The lower half of a server power supply's case carries everything inside. Millimetres from the whole case's front left lower corner: x right, y inward, z up.

- Case 86.3 x 190.5 x 38.1, in a bay 40.6 high.
- Fan 40 x 40 x 28, axis x 25, z 20, four screws on a 32 square.
- Inlet body 19.6 x 27.8, axis x 67, z 19; enters from above; flange seat y 4.
- Lamp hole 5.2 at x 49.35, z 30.
- Board 80.1 wide, underside z 5, screws at x/y 9/37, 78/37, 7/115.3, 52/114.5, 9/184, 74/184. It drops in 7.5 left of its place, then moves right at z 14.5. It stands on M3 standoffs pressed into 4.2 holes in the floor; its rear end is a card edge, with the ground blade above x 38 to 68.
- Earth stud M4, pressed into a 4 mm hole in the floor at x 54, y 26; it earths the case.
- Latch strip inside the right wall: teeth at y 11 to 20, with their bends z 11.4 to 13.4 and 24.6 to 26.6; stopped at x 80.7; rivets at y/z 50.5/20.5, 65.5/17.5.
- Handle: M3 at x 49.35, z 11.6; side hole at y −6, z 23.2; 75 N each.
- Cover: 1 mm sheet over the top and outside the left wall; M3 screws from above at x/y 81/11, 81/90, 81/183, 49.35/5.8 and from the left at y/z 16/9, 184/9.
- 500,000 a year.

One strip of 1 mm galvanised DX51D, folded in a progressive die, gives every seat from one piece.

- The bay leaves no room for sheet above and below the fan, so the floor is notched and ears in front take the fan's screws.
- The left wall is only 13 high behind the fan, so the board passes over it at 14.5. The right wall is full height, with a 4 mm flange that widens at the cover's screws.
- The lamp strip is flush with the front. The inlet wall stands 4 behind it, with a notch open at the top for the inlet. Two tabs rivet this wall to the right wall, and the edge of its side slot stops the latch.
- A tab reaches 9.5 forward for the handle's side screw, loaded in its own plane.
- One millimetre of sheet holds only two M3 threads. Extruded collars, 1 high, double that.
- Slots 1.2 wide beside the bends keep the corners from tearing.

CAD program (CadQuery, mm):

```python
"""Base."""

import math

import cadquery as cq

W, L, H = 86.3, 190.5, 38.1
T = 1  # sheet
K = 2 * T  # outside radius of a bend
RELIEF, RELIEF_DEEP = 1.2, 0.6  # slots beside the bends
LAP = 0.02  # between the inlet wall's tabs and the right wall
MID = 19  # height of inlet and latch
RECESS = 4  # the inlet wall stands behind the lamp strip's face
STRIP_RIGHT = 53.3  # right edge of the lamp strip
SEAM = 33  # top of the inlet wall
LOW_WALL = 13  # inner left wall behind the fan; the board comes in over it
FLANGE, LOBE = 4, 3.6  # screw flange of the right wall
LIP_X, LIP_H = (38, 68), 3.5  # lip under the ground blade of the card edge
COLLAR = 1  # height of the tapped M3 collars
RIVET_HEAD = 3.2
RIVET_HOLE = 2.1
WALL_RIVETS = [(10.5, 6.5), (10.5, 30.4)]  # y, z
LEAF_RIVETS = [(50.5, MID + 1.5), (65.5, MID - 1.5)]
SIDE_SCREWS = [(16, 9), (184, 9)]  # y, z in the left wall
FAN = 40
FAN_DEEP = 28
FAN_PITCH = 32
FAN_BORE = 38
FAN_X, FAN_Z = 25, FAN / 2
NOTCH_LEFT, NOTCH_RIGHT, NOTCH_END = FAN_X - FAN / 2 - 0.4, FAN_X + FAN / 2 + 0.4, T + FAN_DEEP + 0.7
FAN_SCREWS = [(FAN_X + a * FAN_PITCH / 2, FAN_Z + b * FAN_PITCH / 2) for a in (-1, 1) for b in (-1, 1)]
LAMP_X, LAMP_Z, LAMP_HOLE = (NOTCH_RIGHT + STRIP_RIGHT) / 2, 30, 5.2
TOP_SCREWS = [(81, 11), (81, 90), (81, 183), (LAMP_X, 5.8)]
LUG_Y = -6
LUG_Z = 23.2
TAB_H = 6.2
TAB_OUT = 9.5
FOOT_Z = 11.6
INLET_X = 67
INLET_BODY = (19.6, 27.8)
EARTH_AT = (54, 26)
EARTH_STUD = (4, 8)
LEAF_T = 0.8
LEAF_H = 15.2
LEAF_PLAY = 0.4
LEAF_X = W - T - LEAF_T  # its inner face
TOOTH_Y = (11, 20)
LEAF_TRAVEL = 3.8  # at the inlet wall
BOARD_SCREWS = [(9, 37), (78, 37), (7, 115.3), (52, 114.5), (9, 184), (74, 184)]
X, Y, Z = cq.Vector(1, 0, 0), cq.Vector(0, 1, 0), cq.Vector(0, 0, 1)


def outline(*corners):
    """A sketch from its corners; a third number rounds that corner."""
    face = cq.Face.makeFromWires(cq.Wire.makePolygon([cq.Vector(c[0], c[1], 0) for c in corners], close=True))
    for x, y, r in (c for c in corners if len(c) == 3):
        corner = min(face.Vertices(), key=lambda v: math.dist(v.toTuple(), (x, y, 0)))
        face = face.fillet2D(r, [corner])
    return cq.Sketch().face(face.outerWire())


def relief(u, v, along, into):
    """Corners of a relief slot that begins at u, v, is crossed along one way and is sunk into the other."""
    steps = [(0, 0), (0, RELIEF_DEEP), (RELIEF, RELIEF_DEEP), (RELIEF, 0)]
    return [(u + a * along[0] + b * into[0], v + a * along[1] + b * into[1], *([0.5] if b else [])) for a, b in steps]


def bend(corner, a, b, length, r=K, t=T):
    """A square bend of outside radius r. Its legs leave the corner along a and b, and it runs along a x b."""
    outer, inner = r - r * math.sqrt(0.5), r - (r - t) * math.sqrt(0.5)
    return (
        cq.Workplane(cq.Plane(corner, a, a.cross(b)))
        .moveTo(0, r)
        .threePointArc((outer, outer), (r, 0))
        .lineTo(r, t)
        .threePointArc((inner, inner), (t, r))
        .close()
        .extrude(length)
    )


def collars(body, places):
    """Extruded M3 collars; each place lies on the sheet's inner face and looks inward."""
    for place in places:
        body = body.union(cq.Workplane(place).circle((3 + T) / 2).extrude(COLLAR))
    for place in places:
        body = body.cut(cq.Workplane(place).circle(3 / 2).extrude(max(T, COLLAR), both=True))
    return body


FLANGE_COLLARS = [cq.Plane((x, y, H - K), normal=-Z) for x, y in TOP_SCREWS]
SIDE_COLLARS = [cq.Plane((K, y, z), normal=X) for y, z in SIDE_SCREWS]
HANDLE_COLLAR = cq.Plane((LAMP_X, T, FOOT_Z), normal=Y)
INLET_LEFT, INLET_RIGHT = STRIP_RIGHT + RELIEF, W - T - LAP - K  # flat of the inlet wall

left, right, top, back = T + K, W - K, H - T - K, RECESS + K
tab = (LUG_Z - TAB_H / 2, LUG_Z + TAB_H / 2)
ear, ear_foot, ear_top = NOTCH_RIGHT - RELIEF, 0.5, FAN_Z + FAN / 2 - 0.5
gate = (MID - LEAF_H / 2 - LEAF_PLAY, MID + LEAF_H / 2 + LEAF_PLAY)
rivet_tabs = [(left + RELIEF_DEEP, gate[0]), (gate[1], SEAM)]

# floor, notched for the fan
floor = (
    outline((left, left), (NOTCH_LEFT, left, 0.5), (NOTCH_LEFT, T + FAN_DEEP + 0.4, 1), (NOTCH_RIGHT, T + FAN_DEEP + 0.4, 1),
            (NOTCH_RIGHT, K), (STRIP_RIGHT, K), *relief(STRIP_RIGHT, back, (1, 0), (0, 1))[1:], (right - RELIEF, back),
            (right - RELIEF, back + RELIEF_DEEP, 0.5), (right, back + RELIEF_DEEP), (right, L), (LIP_X[1] + RELIEF, L, 0.5),
            *relief(LIP_X[1] + RELIEF, L - K, (-1, 0), (0, -1))[1:], *relief(LIP_X[0], L - K, (-1, 0), (0, -1))[:3],
            (LIP_X[0] - RELIEF, L, 0.5), (left, L))
    .push(BOARD_SCREWS)
    .circle(4.2 / 2, mode="s")
    .push([EARTH_AT])
    .circle(EARTH_STUD[0] / 2, mode="s")
)
base = cq.Workplane("XY").placeSketch(floor).extrude(T)
base = base.union(bend((W, back + RELIEF_DEEP, 0), -X, Z, L - back - RELIEF_DEEP))

# right wall, slotted for the teeth
slots = (
    cq.Workplane("YZ", origin=(W - T, 0, 0))
    .pushPoints([(sum(TOOTH_Y) / 2, MID + s * (LEAF_H - K) / 2) for s in (-1, 1)])
    .rect(TOOTH_Y[1] - TOOTH_Y[0] + 2 * LEAF_PLAY, K + 2 * LEAF_PLAY)
    .extrude(T)
    .edges("|X")
    .fillet(0.5)
)
wall = (
    cq.Workplane("YZ", origin=(W - T, 0, 0))
    .placeSketch(outline((RECESS, K, 0.5), (L, K), (L, top, 0.5), (RECESS, top, 0.5)))
    .extrude(T)
    .cut(slots)
    .copyWorkplane(cq.Workplane("YZ", origin=(W, 0, 0)))
    .pushPoints(WALL_RIVETS + LEAF_RIVETS)
    .cskHole(RIVET_HOLE, RIVET_HEAD, 90, depth=T)
)
base = base.union(wall).union(bend((W, back, H - T), -Z, -X, L - K - back))

# screw flange
lobes = [c for x, y in TOP_SCREWS[:3] for c in ((W - FLANGE, y - LOBE, 0.5), (x - LOBE, y - LOBE, 3), (x - LOBE, y + LOBE, 3), (W - FLANGE, y + LOBE, 0.5))]
flange = outline((right, back), (W - FLANGE, back, 0.5), *lobes, (W - FLANGE, L - K, 0.5), (right, L - K))
base = base.union(cq.Workplane("XY", origin=(0, 0, H - K)).placeSketch(flange).extrude(T))
base = base.union(bend((T, left, 0), Z, X, L - left))

# inner left wall with the handle's tab
inner_wall = (
    outline((K, K, 0.5), (L, K), (L, LOW_WALL, 2), (NOTCH_END, LOW_WALL, 2), (NOTCH_END, H - K, 2), (K, H - K),
            *relief(K, tab[1] + RELIEF, (0, -1), (1, 0))[:3], (-TAB_OUT, tab[1], 2), (-TAB_OUT, tab[0], 2), *relief(K, tab[0], (0, -1), (1, 0))[1:])
    .push([(LUG_Y, LUG_Z)])
    .circle(3.1 / 2, mode="s")
)
base = base.union(cq.Workplane("YZ", origin=(T, 0, 0)).placeSketch(inner_wall).extrude(T))
base = base.union(bend((T, 0, left), X, Y, tab[0] - RELIEF - left))
base = base.union(bend((T, 0, tab[1] + RELIEF), X, Y, H - K - tab[1] - RELIEF))
base = base.union(bend((NOTCH_RIGHT, 0, 0), Y, Z, STRIP_RIGHT - NOTCH_RIGHT))


# the fan's ears and the lamp strip
def rim(s, up):
    return [(FAN_X + s * 10.4, ear_top if up > 0 else ear_foot, 0.5), (FAN_X + s * 12.4, FAN_Z + up * 13.2, 2), (FAN_X + s * FAN_BORE / 2, FAN_Z + up * 10.5, 3)]


edge = FAN_X - FAN_BORE / 2
front = (
    cq.Workplane("XZ")
    .placeSketch(
        outline((left, left), (left + T, left, 0.5), (left + T, ear_foot, 1), *rim(-1, -1), (edge, tab[0] - RELIEF, 0.5), (left, tab[0] - RELIEF)),
        outline((left, H - K), (left + T, H - K, 0.5), (left + T, ear_top, 2), *rim(-1, 1), (edge, tab[1] + RELIEF, 0.5), (left, tab[1] + RELIEF)),
        outline((STRIP_RIGHT, K), (STRIP_RIGHT, top), *relief(NOTCH_RIGHT, top, (-1, 0), (0, -1))[:3], (ear, ear_top, 2), *rim(1, 1),
                *rim(1, -1)[::-1], (ear, ear_foot, 1), *relief(ear, K, (1, 0), (0, 1))[1:]),
    )
    .extrude(-T)
    .pushPoints(FAN_SCREWS)
    .hole(4.1)
    .pushPoints([(LAMP_X, LAMP_Z)])
    .hole(LAMP_HOLE)
)
base = base.union(front).union(bend((NOTCH_RIGHT, 0, H - T), -Z, Y, STRIP_RIGHT - NOTCH_RIGHT))

# screw tab over the lamp
end = TOP_SCREWS[3][1] + LOBE
lamp_tab = outline((NOTCH_RIGHT, K), (STRIP_RIGHT, K), (STRIP_RIGHT, end, 2), (NOTCH_RIGHT, end, 2))
base = base.union(cq.Workplane("XY", origin=(0, 0, H - K)).placeSketch(lamp_tab).extrude(T))
base = base.union(bend((INLET_LEFT, RECESS, 0), Y, Z, right - RELIEF - INLET_LEFT))

# inlet wall; the edge of its slot stops the leaf
seat, half, stop = MID - INLET_BODY[1] / 2, INLET_BODY[0] / 2 + 0.1, LEAF_X - LEAF_TRAVEL
inlet_wall = outline((INLET_LEFT, K), (INLET_RIGHT, K), (INLET_RIGHT, gate[0]), (stop, gate[0], 0.5), (stop, gate[1], 0.5), (INLET_RIGHT, gate[1]),
                     (INLET_RIGHT, SEAM), (INLET_X + half, SEAM, 0.5), (INLET_X + half, seat, 1), (INLET_X - half, seat, 1), (INLET_X - half, SEAM, 0.5), (INLET_LEFT, SEAM, 0.5))
base = base.union(cq.Workplane("XZ", origin=(0, RECESS, 0)).placeSketch(inlet_wall).extrude(-T))
for (low, high), (y, z) in zip(rivet_tabs, WALL_RIVETS):
    base = base.union(bend((INLET_RIGHT + K, RECESS, low), Y, -X, high - low))
    rivet_tab = (
        outline((back, low), (y + 4, low, 1), (y + 4, high, 1), (back, high))
        .push([(y, z)])
        .circle(RIVET_HOLE / 2, mode="s")
    )
    base = base.union(cq.Workplane("YZ", origin=(INLET_RIGHT + T, 0, 0)).placeSketch(rivet_tab).extrude(T))

base = base.union(bend((LIP_X[0], L, 0), Z, -Y, LIP_X[1] - LIP_X[0]))
lip = outline((LIP_X[0], K), (LIP_X[1], K), (LIP_X[1], LIP_H, 0.5), (LIP_X[0], LIP_H, 0.5))
base = base.union(cq.Workplane("XZ", origin=(0, L, 0)).placeSketch(lip).extrude(T))

result = collars(base, FLANGE_COLLARS + SIDE_COLLARS + [HANDLE_COLLAR])
```
